On the left half of a wire stripper's head, one piece must support the wire from below against slipping and also house a sprung ball that works a latch beneath it. From the centre line (x outward), the main pivot (y up) and the supporting casting's face (z forward): a spigot 3.4 mm across and 1.2 mm high stands at (2.9, 49.5), with M2 threads there and at (7.3, 48.2) for M2×16 screws that need 4 mm of thread. The 3 mm ball and its 3 mm spring work along z at (3.1, 43.8). Above them goes an M4×0.7 screw, 4.5 mm long with a 0.7 mm plain neck; its knob's underside sits at z = 14.7 and must go one turn further in. Upper teeth close to about y = 53, and rise 7° outward on a 2.4 mm wire. The wire pulls with 150 N toward the centre line at z = 8.3. Yearly need: 200,000.

The wire asks for hard teeth and the ball for a long guide, and one tall block gives both. It is pressed in sintered steel with a single outline. The holes are drilled, counterbored and tapped while it is soft, and it is then hardened to 54 HRC.

Four teeth, 1.3 mm apart and 0.7 mm deep, run over the whole 14 mm height. Their row rises 7° to match the upper one, and their steep faces meet the pull. A 3.5 mm seat on the spigot takes the 150 N.

The ball's bore is 3.3 mm, so ball and spring move freely with room for grease. The top 6 mm is tapped M4. A 4.2 mm relief, 0.8 mm deep, swallows the screw's plain neck, so the knob can be turned down to the face. The thread leaves 0.95 mm of wall toward the centre line, with the inner face at x = 0.15.

The model, in CadQuery:

```python
"""Left block."""

from math import cos, radians, sin
import cadquery as cq

LEFT = -1
HEAD_H = 14
TOOTH_PITCH, TOOTH_DEPTH, TOOTH_FACE, TOOTH_R, TEETH = 1.3, 0.7, 0.3, 0.05, 4
BLOCK_X = 0.15
BLOCK = [(BLOCK_X, 40.9, 0.6), (10.1, 40.9, 1.2), (10.1, 52.3, 2)]
SPIGOT = (2.9, 49.5)
BLOCK_SCREWS = [SPIGOT, (7.3, 48.2)]
SCREW_HOLE_D = 2.2
COUNTERBORE_D = 4.2
COUNTERBORE_H = 2
SPIGOT_D = 3.5
SPIGOT_SEAT = 1.5
LOWER_TOOTH, LOWER_TEETH_SLOPE = (0.9, 52.8), 7
DETENT = (3.1, 43.8)
BORE_D = 3.3
TENSION_D = 4
TENSION_TAP = 6
RELIEF_D, RELIEF_H = 4.2, 0.8  # for the screw's unthreaded neck


def on(side, point):
    return (side * point[0], *point[1:])


def step(point, length, angle):
    return point[0] + length * cos(radians(angle)), point[1] + length * sin(radians(angle))


def teeth(first, slope, rise):
    """Tips and roots of a row of teeth, from the middle of the head outward. Their steep faces meet the wire's pull."""
    tips = [step(first, k * TOOTH_PITCH, slope) for k in range(TEETH)]
    return [(*p, TOOTH_R) for tip in tips for p in (tip, step(step(tip, TOOTH_FACE, slope), rise * TOOTH_DEPTH, 90 + slope))][:-1]


def block(side, bite):
    corners = [on(side, c) for c in BLOCK + bite]
    body = cq.Workplane("XY").polyline([c[:2] for c in corners]).close().extrude(HEAD_H)
    for x, y, r in corners:
        body = body.edges("|Z").edges(cq.selectors.NearestToPointSelector((x, y, HEAD_H / 2))).fillet(r)
    return (
        body
        .copyWorkplane(cq.Workplane("XY", origin=(0, 0, HEAD_H)))
        .pushPoints([on(side, at) for at in BLOCK_SCREWS])
        .cboreHole(SCREW_HOLE_D, COUNTERBORE_D, COUNTERBORE_H)
        .copyWorkplane(cq.Workplane("XY"))
        .pushPoints([on(side, SPIGOT)])
        .circle(SPIGOT_D / 2)
        .cutBlind(SPIGOT_SEAT)
    )


result = (
    block(LEFT, [(5.2, 52.3, 0.2), *teeth(LOWER_TOOTH, LOWER_TEETH_SLOPE, -1)[::-1], (BLOCK_X, 52.1, 0.2)])
    .copyWorkplane(cq.Workplane("XY", origin=(0, 0, HEAD_H)))
    .pushPoints([on(LEFT, DETENT)])
    .cboreHole(BORE_D, TENSION_D, TENSION_TAP)
    .pushPoints([on(LEFT, DETENT)])
    .circle(RELIEF_D / 2)
    .cutBlind(-RELIEF_H)
)
```
